Between the two cheeks of a robot's wrist swings a body that carries the tool's reducer. A right-angle gear pair runs inside it in grease. Distances are from the crossing of the tilt axis (y) and the tool axis (forward).

- Tilt drive: reducer carrier 138 across, face at y = 82, twelve M10 on a 104 circle; 1950 N m peak. Its fixed case, 148 across, begins at y = 90.
- Other side: bearing 100 × 80 × 10 with its inner face at y = -94, its outer ring turning with the body; then a seal 100 × 80 × 10. A fixed tube 68 across enters the body here.
- Cheeks: y = 112 and y = -120.
- Front: reducer flange 172 across, back face 125 forward, sixteen M6 on a 158 circle. A ring 220 across joins at 145, with eight M8 on a 200 circle.
- Gear shaft's bearing: 62 across, 50 to 66 forward.
- Gears 54 across at the crossing.
- Zero gauge: two 6 H7 holes, 7 deep, 133 forward, one in the side at y = -110 and one on top.
- Load: 3000 N, 483 forward.

We need 300 a year.

The body must hold two drives, two bearings and a gear mesh true to each other in a space 232 mm wide. I choose ductile iron, more than twice as stiff as aluminium, and accept its weight. It is sand-cast, parted through both axes, with a core for the gear room. The disc's back has no recess, for even a round one 4 mm deep would lock the pattern in the sand. That face, at y = 54 on the parting, and the one opposite, at y = -68, lean apart by 1.5° each toward the top and the bottom, so that the pattern draws.

The far side is a disc of 88 mm radius that takes the tilt reducer's carrier in a 6 mm pilot. Its twelve M10 screws at 25 kN hold 12 × 25 × 0.15 × 0.052 = 2.3 kN m by friction, against 1.95. The near hub ends at y = -116, 4 mm from its cheek, and has one bore for the bearing and the seal.

Inside, a 72 mm way clears the fixed tube by 2 mm all round, and a 56 mm way forward clears the gears. It opens into the gear shaft's bearing seat, then the reducer's recess. A 3 mm spigot centres the front ring. Two tapped grease plugs at the back let old grease out as new goes in.

The part in CadQuery (millimetres):

```python
"""Tilt body. The origin is the crossing of the axes, forward is -x and up is +z. Axis 5 is the tilt axis; axis 6 and reducer 6 are the tool's."""

import math
import cadquery as cq

DRAFT = 1.5  # on cast walls
SLOPE = math.tan(math.radians(DRAFT))
LEAD_IN = 0.8  # chamfer on pilots, seats and shaft ends
PLAY, SPIGOT_PLAY = 0.04, 0.14  # come off a sliding shaft, and off a large spigot between two castings


def across_x(x, way=1):
    """The plane square to x, so far along it; its normal points the given way."""
    return cq.Plane((x, 0, 0), (0, 1, 0), (way, 0, 0))


def across_y(y, way=1):
    return cq.Plane((0, y, 0), (1, 0, 0), (0, way, 0))


def ring(plane, r, count):
    """Evenly spaced spots on a circle; they straddle the first axis."""
    angles = [math.radians((180 + 360 * k) / count) for k in range(count)]
    return [plane.toWorldCoords((r * math.cos(a), r * math.sin(a), 0)) for a in angles]


PITCH = {6: 1, 8: 1.25, 10: 1.5}
TAP_DRILL = {6: 5, 8: 6.8, 10: 8.5}
GREASE_PLUG = (10, 1, 8)  # thread, pitch, length
ZERO_HOLE = (6, 7)  # H7, and its depth. One lies on each side of every joint; the pins of the mastering gauge enter both only at that axis's zero

THIN_BEARING_OUTSIDE, THIN_BEARING_TIGHT = 100, 0.028
SUPPORT_SEAT_R = (THIN_BEARING_OUTSIDE - THIN_BEARING_TIGHT) / 2
BEVEL_SEAT_R = 62 / 2 + PLAY / 4

TILT_BODY_R, TILT_CARRIER_R = 80, 69
TILT_CARRIER_BOLTS = (52, 12, 10)  # radius, count, thread
SPIN_LENGTH, SPIN_FLANGE_R = 64, 86
SPIN_CASE_BOLTS = (79, 16, 6)
CARRIER_PILOT = 6
TILT_AT, SPIN_AT = 82, -189
WRIST_NOSE_R = 110
NOSE_FROM = 107
NOSE_SEAM = 145
TILT_DISC_R, TILT_DISC = 88, (54, 106)
CROSS_R, NEAR_HUB_R, NEAR_HUB = 52, 65, (60, 116)
NOSE_BOLTS, NOSE_SPIGOT = (100, 8, 8), (92, 3)
TILT_ROOM, TILT_PLUGS = (36, 28), (-14, 20)  # the plugs: y, angle
MITRE_BACK = 50
SUPPORT_AT = 94  # the support bearing's inner face
NOSE_END = NOSE_SEAM + NOSE_SPIGOT[1]
SPIN_BACK = -SPIN_AT - SPIN_LENGTH  # from axis 5 to the back of reducer 6


def turned(profile, plane=cq.Plane.XY()):
    """The solid of a profile (radius, height) about a plane's normal. A third number rounds its corner."""
    sketch = cq.Sketch().polygon([point[:2] for point in profile + profile[:1]])
    for r, height, rounding in [point for point in profile if len(point) == 3]:
        corner = cq.selectors.NearestToPointSelector((r, height, 0))
        sketch = sketch.reset().vertices(corner).fillet(rounding)
    solid = cq.Workplane("XZ").placeSketch(sketch.reset()).revolve(360, (0, 0), (0, 1))
    return cq.Workplane(obj=solid.val().moved(cq.Location(plane)))


def seat(face, steps, fits=()):
    """A stepped bore. The face's normal points out of the metal; each step is a radius and its depth under that face.
    The steps in fits locate something, and so have a lead-in."""
    profile, top = [(0, 0)], 0
    for k, (r, depth) in enumerate(steps):
        profile += [(r + LEAD_IN, -top), (r, -top - LEAD_IN)] if k in fits else [(r, -top)]
        profile.append((r, -depth))
        top = depth
    return turned(profile + [(0, -top)], face)


def holes(mouths, way, d, depth, tap=0, thread=0, above=0):
    """Like holes. Depths are measured from the mouths along the way, to the end of the full diameter.
    The hole also clears the cast metal above its mouth."""
    profile, top = [(0, -above)], -above
    if tap:
        profile += [(tap / 2, top), (tap / 2, thread)]
        top = thread
    profile += [(d / 2, top), (d / 2, depth), (0, depth + 0.3 * d)]
    tool = turned(profile).val()
    return cq.Workplane().newObject([tool.moved(cq.Location(cq.Plane(mouth, None, way))) for mouth in mouths])


def tapped(mouths, way, size, thread, depth=None):
    return holes(mouths, way, TAP_DRILL[size], depth or thread + math.ceil(3 * PITCH[size]), size, thread)


def plugged(mouth, way, depth, above=0):
    thread, pitch, length = GREASE_PLUG
    return holes([mouth], way, thread - pitch, depth, thread, length + 4, above)


def tilt_skin():
    forward, side = across_x(0, -1), TILT_DISC[1]
    back = -NOSE_FROM - 10
    disc = (
        cq.Workplane("XY")
        .box(TILT_DISC_R - back, TILT_DISC[1] - TILT_DISC[0], 2 * TILT_DISC_R)
        .translate(((TILT_DISC_R + back) / 2, sum(TILT_DISC) / 2, 0))
        .edges("|Y and >X")
        .fillet(TILT_DISC_R - 0.01)
    )
    hub = (
        cq.Workplane("XZ", origin=(0, -NEAR_HUB[0] - 8, 0))
        .polyline([(back, NEAR_HUB_R + 16), (0, NEAR_HUB_R - 2), (0, 2 - NEAR_HUB_R), (back, -NEAR_HUB_R - 16)])
        .close()
        .extrude(TILT_DISC[1] - NEAR_HUB[0] - 8)
    )
    envelope = turned([(0, -100), (150, -100), (150, 30), (WRIST_NOSE_R - 2, NOSE_FROM), (WRIST_NOSE_R - 2, NOSE_SEAM), (0, NOSE_SEAM)], forward)
    lean = 100 * SLOPE
    # draft
    sides = (
        cq.Workplane("YZ", origin=(-150, 0, 0))
        .polyline([(side, 0), (side - lean, 100), (lean - side, 100), (-side, 0), (lean - side, -100), (side - lean, -100)])
        .close()
        .extrude(250)
    )
    # draft on the two faces that look at each other
    far, near = TILT_DISC[0], -NEAR_HUB[0] - 8
    gap = (
        cq.Workplane("YZ", origin=(-150, 0, 0))
        .polyline([(far, 0), (far + lean, 100), (near - lean, 100), (near, 0), (near - lean, -100), (far + lean, -100)])
        .close()
        .extrude(250)
    )
    spigot_r = NOSE_SPIGOT[0] - SPIGOT_PLAY / 2
    nose = turned([(0, 0), (CROSS_R - 10, 0), (CROSS_R - 4, 50), (WRIST_NOSE_R - 14, NOSE_FROM - 1), (WRIST_NOSE_R, NOSE_FROM, 4), (WRIST_NOSE_R, NOSE_SEAM),
                   (spigot_r, NOSE_SEAM), (spigot_r, NOSE_END), (0, NOSE_END)], forward)
    cross = turned([(0, TILT_DISC[0] + 8), (CROSS_R - 12, TILT_DISC[0] + 8), (CROSS_R - 12, 30, 10), (CROSS_R, -NEAR_HUB[0] + 20, 10), (NEAR_HUB_R, -NEAR_HUB[0], 6),
                    (NEAR_HUB_R, -NEAR_HUB[1]), (0, -NEAR_HUB[1])], across_y(0))
    return disc.union(hub).intersect(envelope).intersect(sides).cut(gap).union(nose).union(cross)


def tilt_room():
    """The room in which the mitre gears meet."""
    cross, along = TILT_ROOM
    return turned([(0, 6), (cross, 6, 12), (cross, -NEAR_HUB[1] - 40), (0, -NEAR_HUB[1] - 40)], across_y(0)).union(
        turned([(0, 4), (along, 4, 8), (along, MITRE_BACK + 26), (along + 8, MITRE_BACK + 34), (along + 8, NOSE_END + 40), (0, NOSE_END + 40)], across_x(0, -1)))


DISC_DEPTH = TILT_DISC[1] - TILT_AT
PLUG_ANGLE = math.radians(TILT_PLUGS[1])
PLUG_WAYS = {name: cq.Vector(math.cos(PLUG_ANGLE), 0, side * math.sin(PLUG_ANGLE)) for name, side in (("upper plug", 1), ("lower plug", -1))}
TILT_SEATS = {
    "carrier": seat(across_y(TILT_DISC[1]), [(TILT_BODY_R - 3, DISC_DEPTH - CARRIER_PILOT), (TILT_CARRIER_R, DISC_DEPTH)], (1,)),
    "support": seat(across_y(-NEAR_HUB[1], -1), [(SUPPORT_SEAT_R, NEAR_HUB[1] - SUPPORT_AT), (THIN_BEARING_OUTSIDE / 2 - 4, NEAR_HUB[1] - SUPPORT_AT + 4)], (0,)),
    "case": seat(across_x(-NOSE_END, -1), [(SPIN_FLANGE_R, NOSE_END - SPIN_BACK), (BEVEL_SEAT_R, NOSE_END - MITRE_BACK + 4)], (0, 1)),
}
TILT_HOLES = {
    "carrier": tapped(ring(across_y(TILT_AT), *TILT_CARRIER_BOLTS[:2]), (0, -1, 0), TILT_CARRIER_BOLTS[2], 16, depth=19),
    "case": tapped(ring(across_x(-SPIN_BACK), *SPIN_CASE_BOLTS[:2]), (1, 0, 0), SPIN_CASE_BOLTS[2], 14),
    "nose ring": tapped(ring(across_x(-NOSE_SEAM), *NOSE_BOLTS[:2]), (1, 0, 0), NOSE_BOLTS[2], 15),
    **{name: plugged(way * (CROSS_R - 7) + cq.Vector(0, TILT_PLUGS[0], 0), way * -1, 14, 5) for name, way in PLUG_WAYS.items()},
    "zero 5": holes([(12 - NOSE_SEAM, -WRIST_NOSE_R, 0)], (0, 1, 0), *ZERO_HOLE, above=2),
    "zero 6": holes([(12 - NOSE_SEAM, 0, WRIST_NOSE_R)], (0, 0, -1), *ZERO_HOLE, above=2),
}

body = tilt_skin().cut(tilt_room())
for tool in [*TILT_SEATS.values(), *TILT_HOLES.values()]:
    body = body.cut(tool)

result = body
```
